GPS reception is the point of this housing. It bolts to the front wall of an aluminium rover body, and the aerial must lie level, at least 30 mm above the metal deck.

Datum: the lead's hole in the wall, 13 mm across, with a grommet lip of 14.6 mm standing 1.5 mm out. The deck's top is 62 mm above it. Two M3 × 12 screws sit 26 mm either side of the hole, and find 5 mm of metal.

The receiver board is 32 × 33.3 × 1.6 mm with no screw holes. A 25 mm square aerial, 6 mm high, stands on top, and the socket is below. A 3 mm lid closes the front. It follows your outline, has a 1 mm tongue, and takes 2.9 × 9.5 tapping screws.

Blown snow, -30 °C, two a year.

The wall's screws are well below the deck and the aerial must be above it, so the case is tall: 138 mm high, 38 mm wide and 37 mm deep without its lid. The board lies 95 mm above the lead's hole, which is 33 mm above the deck. Plastic is needed round an aerial, so PETG suits.

The board has no holes. It slides from the front into two grooves, 1.9 mm high for its 1.6 mm. With the lid on, the tongue ends 0.3 mm from the board's edge and keeps it in.

The lead enters through a 15.5 mm hole that clears the grommet's lip. Ears 7 mm thick leave 5 mm of the M3 × 12 screws for the metal. Solid corners carry four 2.5 mm pilot holes for the lid, and the other walls are 2.4 mm. The case is printed on its back, so the open front faces up and needs no support.

The back is bedded in neutral-cure silicone as it is screwed to the wall, all round the lead's hole, which keeps blown snow out there. On a bare rim nothing would seal the lid, so the rim gets a 2 mm bead of the same silicone as the lid is screwed up, once the lead is plugged in. The bead runs round the opening, inside the four screws, so that no snow gets past it through their holes. To reach the board again, cut the bead with a thin blade and lay a new one.

The part in CadQuery (millimetres):

```python
"""Tall case. The origin is the middle of its back, y is up and z points away from the wall; the lead's hole is at y = -47."""

import cadquery as cq

BOTH = (1, -1)
CLEAR = {2.2: 2.6, 2.9: 3.3, 3: 3.4, 3.5: 4, 4: 4.5, 5: 5.5, 6: 6.6, 8: 9}  # clearance hole by screw size
PILOT = {2.2: 1.9, 2.9: 2.5, 3.5: 2.9}  # pilot hole by tapping screw size
PUSH_FIT = 0.3
BOARD_T = 1.6
CASE_WALL, CASE_EAR_T, CASE_LID = 2.4, 7, 3
CASE_LEAD = 15.5
TALL_CASE = (38, 138, 40)
TALL_EAR = (26, -47)
TALL_SCREW = (13, 63)
GPS_BOARD = (32, 33.3)
GPS_AT = 48
GPS_RAIL = 2.5


def holes(d, points, z, depth):
    """Holes down from the level z."""
    return cq.Workplane("XY", origin=(0, 0, z)).pushPoints(points).circle(d / 2).extrude(-depth)


def pad(width, length, radius, z, height, centre=(0, 0)):
    """A rounded rectangle, extruded from the level z."""
    return (
        cq.Workplane("XY", origin=(centre[0], centre[1], z))
        .rect(width, length)
        .extrude(height)
        .edges("|Z")
        .fillet(radius)
    )


def corners(width, length, centre=(0, 0)):
    return [(centre[0] + a * width / 2, centre[1] + b * length / 2) for a in BOTH for b in BOTH]


TALL_LEAD = (0, TALL_EAR[1])


def lidded_case(size, ear, screw, d, lead):
    width, height, depth = size[0], size[1], size[2] - CASE_LID
    return (
        pad(width, height, 3, 0, depth)
        .union(pad(2 * ear[0] + 10, 20, 4.9, 0, CASE_EAR_T, (0, ear[1])))
        .cut(pad(width - 2 * CASE_WALL, 2 * screw[1] - 7, 1, CASE_WALL, depth))
        .cut(pad(2 * screw[0] - 7, height - 2 * CASE_WALL, 1, CASE_WALL, depth))
        .cut(holes(PILOT[d], corners(2 * screw[0], 2 * screw[1]), depth, 10))  # outside the rim's bead of silicone
        .cut(holes(CLEAR[3], [(s * ear[0], ear[1]) for s in BOTH], CASE_EAR_T, CASE_EAR_T))
        .cut(holes(CASE_LEAD, [lead], CASE_WALL, CASE_WALL))
    )


def make_tall_case():
    """The GPS board slides into two grooves, with its aerial toward the sky, and the lid shuts it in."""
    inside = TALL_CASE[0] / 2 - CASE_WALL
    rails = (
        cq.Workplane("XY", origin=(0, GPS_AT + BOARD_T / 2, CASE_WALL))
        .pushPoints([(s * (inside - GPS_RAIL / 2), 0) for s in BOTH])
        .rect(GPS_RAIL, BOARD_T + 4)
        .extrude(GPS_BOARD[1])
    )
    board = (
        cq.Workplane("XY", origin=(0, GPS_AT + (BOARD_T + PUSH_FIT) / 2, CASE_WALL))
        .rect(GPS_BOARD[0] + PUSH_FIT, BOARD_T + PUSH_FIT)
        .extrude(GPS_BOARD[1])
    )
    return lidded_case(TALL_CASE, TALL_EAR, TALL_SCREW, 2.9, TALL_LEAD).union(rails).cut(board)


result = make_tall_case()
```
